- Throttles oil inside a damper's hollow rod; set from outside the rod's far end.
- Datum: the seat, the sharp edge of a 2 mm hole. Distances run down the rod.
- Rod bore: 5.3 mm, widening to 5.5 mm over its last 5 mm; it ends at 61.5 mm. Two 2 mm side ports open at 1.5 mm.
- An O-ring, 2.5 × 1.8 mm, seals from 59.3 to 61.1 mm. Behind it lie a washer with a 2.5 mm bore and a 2.6 mm guide.
- Adjuster: an M4 × 0.7 screw with a 45° cone point, crossing the axis at 65.7 mm. It sets 0 to 1.2 mm of opening.
- Oil at up to 400 bar pushes the needle toward the adjuster.
- Quantity per year: 3,000.

The setting has to travel from the adjuster to a seat some 65 mm away, so needle and push rod are one piece, 66 mm long. It has no thread: oil pressure keeps it on the adjuster.

The tip is a cone of 20° a side that closes on the 2 mm edge. A 2.8 mm neck behind it leaves room for oil from the side ports. The body is 5 mm, guided by the bore.

At the far end it steps down to a 2.47 mm stem through the O-ring. That small area keeps the push to 40 MPa × 4.8 mm² = 190 N. The step lies at 57.7 mm, so it stays clear of the ring at full opening. The stem ends in a 45° cone, so one turn of the screw moves the needle 0.7 mm.

It is turned from 420 stainless steel and hardened to 50 HRC for the cone contact; the stem is ground for the seal.

The part in FreeCAD (millimetres):

```python
"""Extension needle of a prosthetic knee's damper. Oil pressure holds it on the adjuster's cone. Origin at the seat with the needle shut; z runs down the rod, toward the adjuster."""

import math
import FreeCAD as App
import Part
from FreeCAD import Vector


def sin(degrees):
    return math.sin(math.radians(degrees))


def cos(degrees):
    return math.cos(math.radians(degrees))


LEVER, LEVER_ANGLE = 24, 40
PIN_X, PIN_Z = LEVER * cos(LEVER_ANGLE), LEVER * sin(LEVER_ANGLE)
PIVOT_Z = -157  # lower damper pivot, from the knee axis
DAMPER_L = math.hypot(PIN_X, PIN_Z - PIVOT_Z)
NEEDLE_BORE = 5
NEEDLE_NECK = [(2.8, 2.8), (4.3, 2.8)]
SHOULDER_Z = -107.4  # the rod's shoulder with the knee straight
BLOCK_H = 14
ROD_L = DAMPER_L + SHOULDER_Z - BLOCK_H / 2
TAIL_L = 6.5
ROD_END = -ROD_L - TAIL_L
ROD_SEAT = -4
PUSH_D = 2.5
ADJUSTER_DROP = 3.7
EXTENSION_LIFT = 1.2
EXTENSION_SHUT = 1
PUSH_FROM, PUSH_END = ROD_SEAT - ROD_END - EXTENSION_LIFT - 2.6, DAMPER_L + SHOULDER_Z + ROD_SEAT + ADJUSTER_DROP - EXTENSION_SHUT
EXTENSION_TIP = [(0.8, -1.65), (2.8, 1.1), *NEEDLE_NECK, (NEEDLE_BORE, 3.1)]
EXTENSION_STEM = [(PUSH_D - 2.03, PUSH_END), (PUSH_D - 0.03, PUSH_END - 1), (PUSH_D - 0.03, PUSH_FROM), (NEEDLE_BORE, PUSH_FROM)]


def half(outline):
    """The half section of a turned piece."""
    points = [Vector(d / 2, 0, z) for d, z in outline]
    return Part.Face(Part.makePolygon([*points, points[0]]))


needle = half([(0, EXTENSION_TIP[0][1]), *EXTENSION_TIP, *EXTENSION_STEM[::-1], (0, PUSH_END)]).revolve(Vector(0, 0, 0), Vector(0, 0, 1), 360)

result = needle
Part.show(result)
```
